When a robotic mower drives onto its dock, two contacts in its nose take the charging current. Design that contact; the same piece serves both sides.

- Current: 2 A at 29.2 V.
- Mounting: the rear face of a plastic wall 2.5 mm thick. A slot through the wall, 20.6 × 1.6 mm, lets the contact into the mouth. A 2.9 mm thread-forming screw enters the wall 8 mm from the slot's centre line, and the lead is joined 7 mm beside the screw.
- The mouth's front is 29 mm ahead of the wall's rear face. The contact must stay at least 6 mm behind the front.
- The dock's contact slides along it at every docking, several times a day.
- Wet grass and rain reach the mouth.
- Quantity: 40,000 a year.

The contact has to conduct, spring back after each docking and survive wet grass. Phosphor bronze strip does all three, and nickel plating protects its surface. At 40,000 a year it is blanked and bent on a multi-slide press.

It is a plain angle of 0.5 mm strip, 20 mm wide to pass the 20.6 mm slot. The foot is 14 mm long and lies on the wall's rear face. Its 3.2 mm hole takes the screw, and the lead is joined beside it. The leaf is 22 mm long and ends 7.5 mm behind the mouth's front.

The slot is 1.1 mm wider than the strip is thick, so the leaf can give a little. The inside bend radius is 0.5 mm, equal to the thickness, with the bend across the rolling direction. The slot's edge stands only 0.55 mm from the centred leaf: a radius of 1 mm would ride on it and hold the foot 0.1 mm off the wall there, while 0.5 mm ends 0.05 mm short of the edge. Should the screw's play of 0.15 mm bring the bend over the edge, it lifts the foot by only 0.01 mm. At the hole, 8.4 mm² of metal remains, only 0.24 A/mm² at 2 A.

The part in build123d (millimetres):

```python
"""Charging contact. An angle of spring strip: the foot lies on XY, the leaf rises along Z toward the mouth's front.
The wall's rear face is at Z = 0.5, and the slot's centre line at Y = 0.25"""

import math
from build123d import *

SMALL_CLEAR = 3.2
CONTACT_T = 0.5


def outline(corners, z=0.0, grow=0.0):
    """The closed wire through corners (x, y, radius) at height z, grown outward."""
    points = [Vector(x, y, z) for x, y, _ in corners]
    hand = math.copysign(1, sum(a.cross(b).Z for a, b in zip(points, points[1:] + points[:1])))
    runs = []
    for k, p in enumerate(points):
        a, b = (p - points[k - 1]).normalized(), (points[(k + 1) % len(points)] - p).normalized()
        turn = math.atan2(a.cross(b).Z, a.dot(b))
        p += Vector((a + b).Y, -(a + b).X).normalized() * (hand * grow / math.cos(turn / 2))
        radius = corners[k][2] and max(corners[k][2] + math.copysign(1, turn) * hand * grow, 0.3)
        reach, rise = radius * abs(math.tan(turn / 2)), radius * (1 / math.cos(turn / 2) - 1)
        runs.append([p - a * reach, p + (b - a).normalized() * rise, p + b * reach] if radius else [p])
    edges = []
    for run, following in zip(runs, runs[1:] + runs[:1]):
        edges += [Edge.make_three_point_arc(*run)] if len(run) == 3 else []
        edges += [Edge.make_line(run[-1], following[0])] if (run[-1] - following[0]).length > 1e-6 else []
    return Wire(edges)


def sketch(corners, z=0.0, grow=0.0):
    return Face(outline(corners, z, grow))


CONTACT_W, CONTACT_LEAF, CONTACT_FOOT, CONTACT_HOLE = 20, 22, 14, 8.25

t = CONTACT_T
# Bent across the rolling direction; the inside radius t ends short of the slot's edge
bent = [(0, 0, 2 * t), (CONTACT_FOOT, 0, 0), (CONTACT_FOOT, t, 0), (t, t, t), (t, CONTACT_LEAF, 0), (0, CONTACT_LEAF, 0)]
with BuildPart() as part:
    extrude(Plane.YZ * sketch(bent, -CONTACT_W / 2), amount=CONTACT_W, dir=(1, 0, 0))
    with Locations((0, CONTACT_HOLE, t)):
        Hole(SMALL_CLEAR / 2)

result = part.part
```
